Seal the joint between a gearbox housing and the iron adapter that carries its motor. Dimensions are from the motor axis.

The housing's opening is a 116 mm circle joined to a lobe of 25 mm radius, centred 57 mm below the axis. The adapter's spigot fills the circle. Its face is 145 mm square with 3 mm corners, extended by a round lobe of 32 mm radius about the same lower centre.

Eight M8 screws pass through: six on a 71 mm radius, at −22.5, 22.5, 67.5, 112.5, 157.5 and 202.5 degrees from horizontal, and two at 45 mm either side, 58 mm down. Gear oil stands inside up to 52 mm below the axis, over the bottom of the lobe, and splashes the rest; the outside must be splash-proof. The joint must stay thin, as it sets how far the motor's pinion reaches in. Quantity: 400 a year.

The lobe's lower edge stands under up to 82.5 − 52 = 30.5 mm of oil, which presses with only about 0.3 kPa. Elsewhere the joint sees splashed oil without pressure, and both its faces are machined. Gasket card 0.5 mm thick is enough, and it moves the pinion by only that much. It is laser-cut, as the outline is irregular and the number small.

The outside copies the adapter's face, lobe included. The inside follows the housing's opening but stands back 0.5 mm all round, so the card can't be pinched by the spigot as it enters. Round the lower lobe this leaves a band of 32 − 25.5 = 6.5 mm.

The holes are 8.5 mm for the M8 screws. Between the screws on the 71 mm radius and the opening there is 71 − 4.25 − 58.5 = 8.2 mm of card, and at least 2.6 mm remains toward the outer edge.

CAD program (OpenSCAD, mm):

```openscad
// Adapter gasket.

$fn = 192;

MOTOR_Z = 122;
LAY_Z = 65;
FIRST_CENTRES = MOTOR_Z - LAY_Z;
GASKET = 0.5;
INPUT_BORE = 116;
KEYHOLE_R = 25;
ADAPTER_SCREWS = [
    for (a = [-22.5, 22.5, 67.5, 112.5, 157.5, 202.5]) [71 * cos(a), 71 * sin(a)],
    [-45, -58],
    [45, -58]
];
NECK = 145;
LOBE_R = 32;
eps = 0.01;

// The opening toward the motor: round for the adapter's spigot, with a lobe straight below the motor axis.
module keyhole(grow = 0) {
    circle(INPUT_BORE / 2 + grow);
    translate([0, -FIRST_CENTRES])
        circle(KEYHOLE_R + grow);
}

module neck_outline() {
    offset(r = 3)
        square(NECK - 2 * 3, center = true);
    translate([0, -FIRST_CENTRES])  // closes the housing's keyhole
        circle(LOBE_R);
}

module gasket() {
    difference() {
        linear_extrude(GASKET)
            neck_outline();
        translate([0, 0, -eps])
            linear_extrude(GASKET + 2 * eps) {
                keyhole(0.5);
                for (p = ADAPTER_SCREWS)
                    translate(p)
                        circle(4.25);
            }
    }
}

gasket();
```
